- Holds the front edge of a rubber drain flap under the nose of a pool-cleaning robot, and takes the rub when the nose meets a step.
- Datum: x outward from the machine's middle plane, y rearward from the line of the two fixing holes.
- Hull: two 2.3 mm pilot holes at x = 12 and 42. The nose ends about 8 mm ahead of them.
- Flap: 1.5 mm silicone, x = 4 to 50, y = -6 to 24. It must swing down freely behind y = 5 to open a drain that starts at y = 7.
- The flap's underside is 20.5 mm above the pool floor. Obstacles stand up to 6 mm.
- A fixed housing begins at x = 61.
- Load: half of an 8 kg machine set down on a step, 40 N.
- Chlorinated water; 50,000 a year.

This piece has to clamp and to slide, so I make it in acetal, which runs easily on tile and hardly swells in water; its life in chlorine is to be tested. It is moulded as a 3 mm plate with two 3.3 mm holes over the pilots. Its rear edge lies 4.5 mm behind the screws, so the flap bends there, ahead of the drain.

The screw heads would otherwise be the lowest points, about 15 mm above the floor. At the outer front corner I therefore add a 12 mm square skid, 8.5 mm deep. It ends 12 mm above the floor, 3 mm below the heads and well clear of a 6 mm obstacle. Its outer side is at x = 59, short of the housing. An arm of the plate runs forward to meet it.

The skid is cored from above, which leaves a 2 mm sole and walls of about the same, so it won't sink or warp as a solid lump would.

The part in FreeCAD (millimetres):

```python
"""Right drain clamp.

The line of the fixing holes is at y = -167 here, and z is the height above the pool floor.
The left clamp is built first, with x outward; its mirror image is the right one, whose outward way is -x.
"""

import math
import FreeCAD as App
import Part
from FreeCAD import Vector

SMALL_CLEAR = 3.3
FLOOR_Z = 22
DRAIN_Y = -167
DRAIN_X = 27
DRAIN_SCREWS = (DRAIN_X - 15, DRAIN_X + 15)
FLAP_T = 1.5


def outline(points, radius, z):
    """A polygon with round corners, at height z."""
    corners = [Vector(x, y, z) for x, y in points]
    arcs = []
    for before, p, after in zip(corners[-1:] + corners[:-1], corners, corners[1:] + corners[:1]):
        u = (before - p).normalize()
        v = (after - p).normalize()
        half = u.getAngle(v) / 2
        reach = radius / math.tan(half)
        middle = p + (u + v).normalize() * (radius / math.sin(half) - radius)
        arcs.append(Part.Arc(p + u * reach, middle, p + v * reach))
    edges = []
    for arc, following in zip(arcs, arcs[1:] + arcs[:1]):
        edges.append(arc.toShape())
        edges.append(Part.LineSegment(arc.EndPoint, following.StartPoint).toShape())
    return Part.Wire(edges)


def drafted(box, radius, start, end, grow_start, grow_end):
    """A rounded box that widens or narrows from start to end."""
    x0, x1, y0, y1 = box
    wires = [
        outline(box_points(x0 - g, x1 + g, y0 - g, y1 + g), radius + g, z)
        for z, g in ((start, grow_start), (end, grow_end))
    ]
    return Part.makeLoft(wires, True, True)


def box_points(x0, x1, y0, y1):
    return [(x0, y0), (x1, y0), (x1, y1), (x0, y1)]


def make_drain_clamp():
    """Holds a drain flap under the nose; its deep end is a skid."""
    top, skid = FLOOR_Z - FLAP_T, (47, 59, -187, -175)
    points = [(4, DRAIN_Y + 4.5), (4, DRAIN_Y - 5), (26, DRAIN_Y - 5), (33, -186), (52, -186), (52, DRAIN_Y + 4.5)]
    plate = Part.Face(outline(points, 2, top - 3)).extrude(Vector(0, 0, 3))
    clamp = plate.fuse(drafted(skid, 3, top - 8.5, top, -0.8, 0)).removeSplitter()
    cuts = [drafted(skid, 3, top - 6.5, top + 1, -2.5, -1.8)]
    cuts += [Part.makeCylinder(SMALL_CLEAR / 2, 5, Vector(x, DRAIN_Y, top - 4)) for x in DRAIN_SCREWS]
    return clamp.cut(cuts).removeSplitter()


left = make_drain_clamp()

result = left.mirror(Vector(0, 0, 0), Vector(1, 0, 0))
Part.show(result)
```
